The fixed front of a drive caddy holds its handle and latch. Positions run from the drive's middle, the rear face of a 0.6 steel screen behind it, and the tray's underside. The screen's flanges reach forward round the part: below, up to 1.1 high and 14.7 forward; on the left, 13.5 forward, where sprung fingers hook in to 53.0 left; and on top, where such hooks hang down to 25.9. The handle turns on an upright 2.9 pin, 48.5 right and 12.5 forward, with ears in the lowest 3.7 and highest 3.4 of a 25.5 height; it lies in front of 18.5 forward, from 27.7 left rightwards, and must stop at 55 degrees. Behind 18.5 reach only its ears, latch teeth at its left end, to 17.6, and a vent frame, 52 x 19.3 round (2.7, 13), to 16.7. A button, 11 x 10.6, moves 2.6 in at 39.8 left, 11.2 up; behind it a slider 12.8 high moves sideways. Light rods, 2.2 x 2.6, end 49.3 left, 7.9 and 12.1 up. Screws, 2.2 x 8, come from behind at (-23.4, 5), (48, 7.5) and (48, 14.8), the right pair through 1.5 of steel. The pin pulls with 60 N, and 0.7 l/s of air passes. Class V-0; 300,000 a year.

So many rooms and guides in one piece mean injection moulding, and V-0 sets the grade: PC-ABS. Walls are near 1.5, and the rooms open straight to the front or rear with draft, so the mould needs slides only for the pin's bore. Left solid, the hub's foot, the blocks behind the handle's stops and the corner between the latch's rooms and the air duct, 24 to 29 left and 18 to 23 up, would be about 4 thick; they would sink and slow every shot. So the blocks and the corner are cored from the rear to walls of about 2. A screw boss stands behind the hub's foot, which is thinned from the front instead: the gap for the handle's spring is 14 high, more than the spring needs, and leaves two rings about 2 high. About 3 remain where the lower boss meets the wall under it, below the left screw's hole, and in the floor beside the duct, forward of 15.

The left part stands at full depth and holds the latch. Its well is 13.6 high, narrowing forward with the draft, which leaves the slider 0.2 to 0.4 above and below, and it has slots for guiding the button. The button's window is 11.4 x 11.0, and each light rod has its own. The right part steps back to seat the handle, and an air duct 53 wide runs through it.

The hinge is a hub of 3.8 radius round a 3.0 bore, between the handle's ears. Its two rings are 2.1 and 1.9 high at the bore, so the pin's 60 N presses on them with 60 / (2.9 x 4.0) = 5 MPa, about a tenth of the yield stress of PC-ABS. Slanted walls beside it stop the handle at 55 degrees. The right screws sit in ribbed bosses almost in line with the pin, so its pull goes straight into them; they bite 6.5 deep, about three diameters, in 1.8 pilot holes.

CAD program (FreeCAD, mm):

```python
"""Bezel."""

import math

import FreeCAD as App
import Part
from FreeCAD import Vector

TRAY_T = 0.5
SHEET_T = 0.6
SIDE_X = 53.9
HEIGHT = 25.5
BODY_X = 53.3
COLLAR_Y = -15
HINGE_SCREWS = [(48, 7.5), (48, 14.8)]  # almost in line with the pivot, through the steel behind
SCREWS = [(-23.4, 5), *HINGE_SCREWS]
SCREW_L = 8
PILOT_D = 1.8
BOSS_D = 4.6
PIPE_H = 2.6
PIPE_TIP_W = 2.2
LAMP_X, LAMP_ZS = -49.3, (7.9, 12.1)
PIPE_JOG = (2, -14)
DRAFT, SHUT_OFF, WALL, PLAY = 0.6, 3, 1.5, 0.2
FACE_Y, SEAT_Y, BACK_Y = -23.3, -18.5, -SHEET_T
INNER_Y = FACE_Y + WALL
CREASE_Z, CHIN_Z, BROW_Y, MID_Z = 18, 2.4, -19.3, 13
PLUG_Z = (TRAY_T + SHEET_T + 0.1, HEIGHT - SHEET_T - 0.1)
ROOM_Z = (PLUG_Z[0] + WALL, PLUG_Z[1] - WALL)
COLLAR_X, FACE_X, SPLIT_X, SPLIT_TOP_X = -53.4, (-51.9, 51.3), -28.2, -22.2
DUCT_X, SILL = (-23.9, 29.3), 0.8
WELL_X, WELL_H, TROUGHS, TROUGH_W = (-45.9, -25.6), 13.6, (-38.8, -32.4), 5
SPRING_WALL_Y, SPRING_GAP = -10, 14  # the gap leaves the hub two rings about 2 high
PIVOT, SWING = (48.5, -12.5), 55
HUB_R, EAR_T, LEVER_LOW = 3.8, 3.4, 0.3
HINGE_X = PIVOT[0] - HUB_R - 0.5
VENT_X = 2.7
FRAME_Y = -16.7
PIN_HOLE_D = 3
BUTTON_X = -39.8
BUTTON_Z = 11.2
BUTTON = (11, 10.6)
SURROUND_W = 12.8
SURROUND_Y = -24
GUIDE_X = -43.9
GUIDE = (2, 3.8)
COIL_OD = 4
COIL_Y = -13.9


def between(u0, u1, v0, v1):
    return [(u0, v0), (u1, v0), (u1, v1), (u0, v1)]


def around(u, v, width, height):
    return between(u - width / 2, u + width / 2, v - height / 2, v + height / 2)


def outline(corners, y, inset, radius):
    """A wire at y round anticlockwise corners in x and z, rounded and then moved inwards by inset."""
    points = [Vector(x, y, z) for x, z in corners]
    ways = [(b - a).normalize() for a, b in zip(points, points[1:] + points[:1])]
    inward = [Vector(-way.z, 0, way.x) for way in ways]
    sharp, arcs = [], []
    for i, point in enumerate(points):
        n0, n1 = inward[i - 1], inward[i]
        mitre = (n0 + n1) * (1 / (1 + n0.dot(n1)))
        sharp.append(point + mitre * inset)
        # The centre lies inside a convex corner and outside a reflex one
        side = 1 if n0.dot(ways[i]) > 0 else -1
        centre = point + mitre * (side * radius)
        reach = side * radius - inset
        middle = (n0 + n1).normalize()
        arcs.append((centre - n0 * reach, centre - middle * reach, centre - n1 * reach))
    if not radius:
        return Part.makePolygon(sharp + sharp[:1])
    edges = []
    for i, arc in enumerate(arcs):
        edges.append(Part.LineSegment(arcs[i - 1][2], arc[0]).toShape())
        edges.append(Part.Arc(*arc).toShape())
    return Part.Wire(edges)


def drawn(corners, y0, y1, radius=0, draft=DRAFT):
    """A moulded feature with an outline in x and z, which narrows from y0 to y1."""
    inset = abs(y1 - y0) * math.tan(math.radians(draft))
    return Part.makeLoft([outline(corners, y0, 0, radius), outline(corners, y1, inset, radius)], True, True)


def upright(corners, z0, z1):
    """A prism with an outline in x and y."""
    points = [Vector(x, y, z0) for x, y in corners]
    return Part.Face(Part.makePolygon(points + points[:1])).extrude(Vector(0, 0, z1 - z0))


def pegs(points, radius, y0, y1):
    """Round moulded features at points in x and z, which narrow from y0 to y1."""
    length = abs(y1 - y0)
    tip = radius - length * math.tan(math.radians(DRAFT))
    cones = [Part.makeCone(radius, tip, length, Vector(x, y0, z), Vector(0, y1 - y0, 0)) for x, z in points]
    return cones[0].multiFuse(cones[1:])


def face_block(inset=0):
    """The profile that bezel and lever share: a sloping brow, an upright face and a chamfered chin."""
    profile = [(BROW_Y, HEIGHT), (FACE_Y, CREASE_Z), (FACE_Y, CHIN_Z), (FACE_Y + CHIN_Z, 0)]
    points = [Vector(-2 * SIDE_X, y + inset, z) for y, z in profile]
    points += [Vector(-2 * SIDE_X, 1, 0), Vector(-2 * SIDE_X, 1, HEIGHT)]
    block = Part.Face(Part.makePolygon(points + points[:1])).extrude(Vector(4 * SIDE_X, 0, 0))
    front = [
        edge
        for edge in block.Edges
        if edge.Length > SIDE_X and all(abs(v.Y - FACE_Y - inset) < 1e-6 for v in edge.Vertexes)
    ]
    return block.makeFillet(1.5, front)


def lever_seat():
    lean = (SPLIT_TOP_X - SPLIT_X) / (HEIGHT - CREASE_Z)
    seat = [(SPLIT_X, -2), (62, -2), (62, HEIGHT + 2), (SPLIT_TOP_X + 2 * lean, HEIGHT + 2), (SPLIT_X, CREASE_Z)]
    return drawn(seat, SEAT_Y, FACE_Y - 2, draft=-SHUT_OFF)


def bezel_cores():
    """The bezel's rooms that open to the rear"""
    low, high = BUTTON_Z - WELL_H / 2, BUTTON_Z + WELL_H / 2
    left, lamps = LAMP_X - 1.8, LAMP_X + 1.6
    # Room for the light pipes, which runs on over the latch
    cores = drawn([(left, ROOM_Z[0]), (lamps, ROOM_Z[0]), (lamps, high + 1.2), (-29.3, high + 1.2), (-26, ROOM_Z[1]), (left, ROOM_Z[1])], BACK_Y, INNER_Y, 0.5)
    # Behind the handle's seat that room reaches the duct's wall
    cores = cores.fuse(drawn(between(-31, WELL_X[1], high + WALL, ROOM_Z[1] - 0.3), BACK_Y, SEAT_Y + WALL, 0.5))
    # The well that guides button and catch, on ribs between the troughs of its floor
    cores = cores.fuse(drawn(between(*WELL_X, low, high), BACK_Y, INNER_Y, 0.5))
    for x in TROUGHS:
        cores = cores.fuse(drawn(between(x - TROUGH_W / 2, x + TROUGH_W / 2, ROOM_Z[0], low + 2), BACK_Y, INNER_Y, 0.5))
    cores = cores.fuse(drawn(between(TROUGHS[-1], WELL_X[1] - 0.2, ROOM_Z[0] + 0.3, low + 2), BACK_Y, SEAT_Y + WALL, 0.5))
    # Slots in its floor and ceiling for the button's legs
    cores = cores.fuse(drawn(between(GUIDE_X - GUIDE[0] / 2 - 2 * PLAY, GUIDE_X + GUIDE[0] / 2 + 2 * PLAY, ROOM_Z[0], high + 3), BACK_Y, INNER_Y, 0.3))
    cores = cores.common(face_block(WALL)).cut(lever_seat())
    # A groove seats the catch spring; the left wall opens where the pipes come in
    cores = cores.fuse(drawn(around(WELL_X[0], BUTTON_Z, 1.9, COIL_OD + 0.7), BACK_Y, COIL_Y - COIL_OD / 2 - PLAY))
    cores = cores.fuse(drawn(between(-SIDE_X - 2, left + 2, LAMP_ZS[0] - 2.3, LAMP_ZS[1] + 2.3), BACK_Y, PIPE_JOG[1] + 1, draft=SHUT_OFF))
    # Coring behind the hinge, round two ribbed screw bosses; the handle's slanted stops keep a wall of 2
    px, py = PIVOT
    cos, sin = math.cos(math.radians(SWING)), math.sin(math.radians(SWING))
    slant = [(px + along * cos - (HUB_R + 2) * sin, py + along * sin + (HUB_R + 2) * cos) for along in (0, 12)]
    behind_stops = upright([(0, slant[0][1]), *slant, (0, slant[1][1])], 0, HEIGHT)
    return (
        cores.fuse(drawn(between(DUCT_X[1] + WALL, BODY_X - WALL, *ROOM_Z), BACK_Y, SPRING_WALL_Y + WALL, 0.5).common(behind_stops))
        .fuse(drawn(between(HINGE_X - 4, BODY_X - WALL, MID_Z - 7.6, MID_Z + 7.6), BACK_Y, SPRING_WALL_Y + WALL, 0.5))
        .cut(pegs(HINGE_SCREWS, BOSS_D / 2 + 0.2, SPRING_WALL_Y, 0))
        .cut(drawn(around(HINGE_SCREWS[0][0], MID_Z, WALL, HEIGHT), SPRING_WALL_Y, 0))
    )


def bezel_recesses():
    """The bezel's rooms that open to the front: the air duct and the room round the hinge."""
    px, py = PIVOT
    cos, sin = math.cos(math.radians(SWING)), math.sin(math.radians(SWING))
    stop = [(px + along * cos - HUB_R * sin, py + along * sin + HUB_R * cos) for along in (0, 8.8)]
    # The back of each of the lever's ears meets the slanted wall when the lever is fully open
    ears = upright(
        [(HINGE_X - 0.4, SEAT_Y), (80, SEAT_Y), (80, stop[1][1]), stop[1], stop[0], (HINGE_X, py)],
        -2 * HEIGHT,
        2 * HEIGHT,
    ).fuse(Part.makeCylinder(HUB_R + 0.4, 4 * HEIGHT, Vector(px, py, -2 * HEIGHT)))
    knuckle = (
        Part.makeCylinder(HUB_R, HEIGHT, Vector(px, py, 0))
        .fuse(upright(between(40, 82, py, 0), 0, HEIGHT))
        .common(drawn(between(38, 58, LEVER_LOW + EAR_T - 0.6, HEIGHT - EAR_T + 0.6), 0, SEAT_Y, draft=SHUT_OFF))
    )
    ears = ears.cut(knuckle)

    x, z = SCREWS[0]
    recesses = (
        drawn(between(*DUCT_X, *ROOM_Z), SEAT_Y, BACK_Y, 0.5)
        .cut(drawn(around(VENT_X, MID_Z, 2.2, HEIGHT), BACK_Y, FRAME_Y + 0.3))
        .cut(drawn(between(x - 6, x + BOSS_D / 2, z - 6, z + BOSS_D / 2), BACK_Y, -SCREW_L - 2.2, BOSS_D / 2))
    )
    # The duct's floor steps down at its mouth
    recesses = recesses.fuse(drawn(between(DUCT_X[0] + 0.3, DUCT_X[1] - 0.3, ROOM_Z[0] - SILL, MID_Z), SEAT_Y, FRAME_Y + PLAY, 0.5))
    return (
        recesses.fuse(ears)
        .fuse(drawn(between(DUCT_X[1] + WALL, HINGE_X + 0.3, *ROOM_Z), SEAT_Y, SPRING_WALL_Y))
        .fuse(drawn(around(px, MID_Z, 16, SPRING_GAP), SPRING_WALL_Y, SEAT_Y, draft=-SHUT_OFF))
    )


def bezel_windows():
    windows = drawn(around(BUTTON_X, BUTTON_Z, BUTTON[0] + 2 * PLAY, BUTTON[1] + 2 * PLAY), INNER_Y, INNER_Y - 3, 1.2, -1)
    for z in LAMP_ZS:
        windows = windows.fuse(drawn(around(LAMP_X, z, PIPE_TIP_W + 2 * PLAY, PIPE_H + 2 * PLAY), INNER_Y, INNER_Y - 3, 0.3, -1))
    return windows


# Collar and nose, chamfered on the left
bezel = (
    drawn(between(COLLAR_X, HINGE_X + 1, 0, HEIGHT), COLLAR_Y, FACE_Y, 0.5)
    .common(face_block())
    .cut(upright([(COLLAR_X, COLLAR_Y - 2), (COLLAR_X, FACE_Y), (FACE_X[0], FACE_Y)], 0, HEIGHT))
)
# The raised surround of the button
bezel = bezel.fuse(
    drawn(between(BUTTON_X - SURROUND_W / 2, BUTTON_X + SURROUND_W / 2, CHIN_Z + 0.5, CREASE_Z), SURROUND_Y, INNER_Y + 0.3, 1, -40)
).cut(lever_seat())
# The plug that sits inside the shield, clear of the fingers' hooks
bezel = (
    bezel.fuse(drawn(between(-SIDE_X + SHEET_T + 0.5, HINGE_X + 1, *PLUG_Z), COLLAR_Y, BACK_Y))
    .fuse(drawn(between(HINGE_X, BODY_X, PLUG_Z[0] + 0.1, PLUG_Z[1] - 0.1), PIVOT[1], BACK_Y))
    .common(drawn(between(-SIDE_X + 1.4, 60, PLUG_Z[0] + 0.6, PLUG_Z[1] - 0.6), BACK_Y, -30, draft=-45))
    .fuse(Part.makeCylinder(HUB_R, HEIGHT, Vector(*PIVOT, 0)))
)
bezel = (
    bezel.cut(bezel_recesses())
    .cut(bezel_cores())
    .cut(bezel_windows())
    .cut(Part.makeCylinder(PIN_HOLE_D / 2, 4 * HEIGHT, Vector(*PIVOT, -2 * HEIGHT)))
    .cut(pegs(SCREWS, PILOT_D / 2, BACK_Y, BACK_Y - SCREW_L + 0.2))
)

result = bezel.removeSplitter()
Part.show(result)
```
